- Foot support of a chest expander, for rowing and sit-ups; it swings with the ankle.
- Datum: the axis of a 16 mm steel axle.
- Along the axle it has 105 mm between the handle's end and a cap's flange, 29 mm across. It must turn freely there.
- The floor lies 14.5 mm below the axis when the product is put down. A user may then stand on it: 1,000 N at worst on one pedal.
- A flexible strap, 28 mm wide and 1.5 mm thick, arches over the foot. Its legs are 98 mm apart inside and hang on the axle by holes, each with a slot 8.3 mm wide reaching 11.1 mm above the axis. The strap leans 13° toward the toes, while its slots stand upright; the pedal must keep it so and in place.
- A foot may push outward with 200 N.
- Shoes up to 90 mm wide; 100,000 a year.

A standing user's weight should go straight to the floor, so the side walls and five ribs run down from the tread to a flat sole 70 mm long, 14.5 mm below the axis. Their feet cover 980 mm², which makes 1,000 N only 1 MPa. PP is tough enough and runs well on steel without a bearing.

The tread is 96 x 86 mm, crowned, and 2.5 mm thick away from the hub; the ribs are 1.8 mm at their feet. The hub beneath has a 16.4 mm bore that widens toward both ends, because two side cores meet in its middle.

At each end an 8 mm wide key fills the strap's slot and stops it rocking. A lug 2.5 mm higher keeps the leg from sliding off. Key and lug end at 104 mm overall, leaving 0.5 mm of play a side. They also take the outward push: 200 N on the key's 20 mm² is 10 MPa, with some bending on top, so samples need a test. All of it comes from one injection mould.

The part in CadQuery (millimetres):

```python
"""Pedal."""

from math import hypot, radians, tan
import cadquery as cq

DRAFT, CORE_DRAFT = 1.5, 0.5  # the saddle's sides; bore, ribs and pockets
WALL = 2.5
RIB_T = 1.8
PLAY = 0.3
TUBE_D = 16
BORE_D = TUBE_D + 0.4  # handles and pedals run on the 16 mm stock tube
COLLAR_R = 14.5
PEDAL_W, PEDAL_L, CROWN = 96, 86, 11
HUB_L = 98
HUB_R = 10.5
RIBS = 5
SOLE_L, SOLE = 70, COLLAR_R
STRAP_R = HUB_L / 2
STRAP_T = 1.5
KEY_W, KEY_TOP, LUG_T, LUG_H = 8, HUB_R + PLAY, 1.2, 2.5
KEY_X = STRAP_R + STRAP_T + PLAY + LUG_T


def both_sides(points):
    """A symmetric outline from its right half."""
    return [*points, *[(-x, y) for x, y in reversed(points) if x]]


def stock(d, length):
    """A length of rod along X."""
    return cq.Workplane("YZ").circle(d / 2).extrude(length / 2, both=True)


def bore(length, d=BORE_D):
    """A cored bore along X, drafted from its middle to both ends."""
    rim = d / 2 + length / 2 * tan(radians(CORE_DRAFT))
    return (
        cq.Workplane("XZ")
        .polyline(both_sides([(length / 2, 0), (length / 2, rim), (0, d / 2)]))
        .close()
        .revolve(360, (0, 0, 0), (1, 0, 0))
    )


edge, top = PEDAL_L / 2 - WALL / 3, CROWN - WALL / 2

# Side walls and ribs run from the tread to a flat sole, which takes a standing user's weight to the floor
pedal = (
    cq.Workplane("YZ")
    .moveTo(-edge, 0)
    .threePointArc((0, top), (edge, 0))
    .lineTo(SOLE_L / 2, -SOLE)
    .lineTo(-SOLE_L / 2, -SOLE)
    .close()
    .extrude(PEDAL_W / 2, both=True)
)
pitch = (PEDAL_W - 2 * WALL + RIB_T) / (RIBS + 1)
pockets = (
    cq.Workplane("XY", origin=(0, 0, -SOLE))
    .rarray(pitch, 1, RIBS + 1, 1)
    .rect(pitch - RIB_T, PEDAL_L)
    .extrude(SOLE + CROWN, taper=CORE_DRAFT)
)
pedal = pedal.cut(pockets)

# Crowned tread with blunt edges, on its saddle
tread_r = (edge**2 + top**2) / (2 * top)
rise = tread_r - top  # from the tread's centre of curvature up to its ends
dy, dz = WALL / 2 * edge / hypot(edge, rise), WALL / 2 * rise / hypot(edge, rise)
tread = (
    cq.Workplane("YZ")
    .moveTo(-edge - dy, dz)
    .threePointArc((0, CROWN), (edge + dy, dz))
    .threePointArc((edge + dz, -dy), (edge - dy, -dz))
    .threePointArc((0, CROWN - WALL), (-edge + dy, -dz))
    .threePointArc((-edge - dz, -dy), (-edge - dy, dz))
    .close()
    .extrude(PEDAL_W / 2, both=True)
    .intersect(cq.Workplane("XY").box(PEDAL_W, PEDAL_L, 3 * CROWN))
)
saddle = (
    cq.Workplane("YZ")
    .polyline(both_sides([(HUB_R, 0), (HUB_R + top * tan(radians(DRAFT)), top)]))
    .close()
    .extrude(PEDAL_W / 2, both=True)
)
pedal = pedal.union(tread).union(saddle)

# Hub; at each end a key keeps the strap over the tread, and a lug keeps it on the key
keys = (
    cq.Workplane("XZ")
    .polyline(
        both_sides(
            [
                (KEY_X, 0),
                (KEY_X, KEY_TOP + LUG_H),
                (KEY_X - LUG_T, KEY_TOP + LUG_H),
                (KEY_X - LUG_T, KEY_TOP),
            ]
        )
    )
    .close()
    .extrude(KEY_W / 2, both=True)
)
pedal = pedal.union(stock(2 * HUB_R, HUB_L)).union(keys).cut(bore(2 * KEY_X))

result = pedal
```
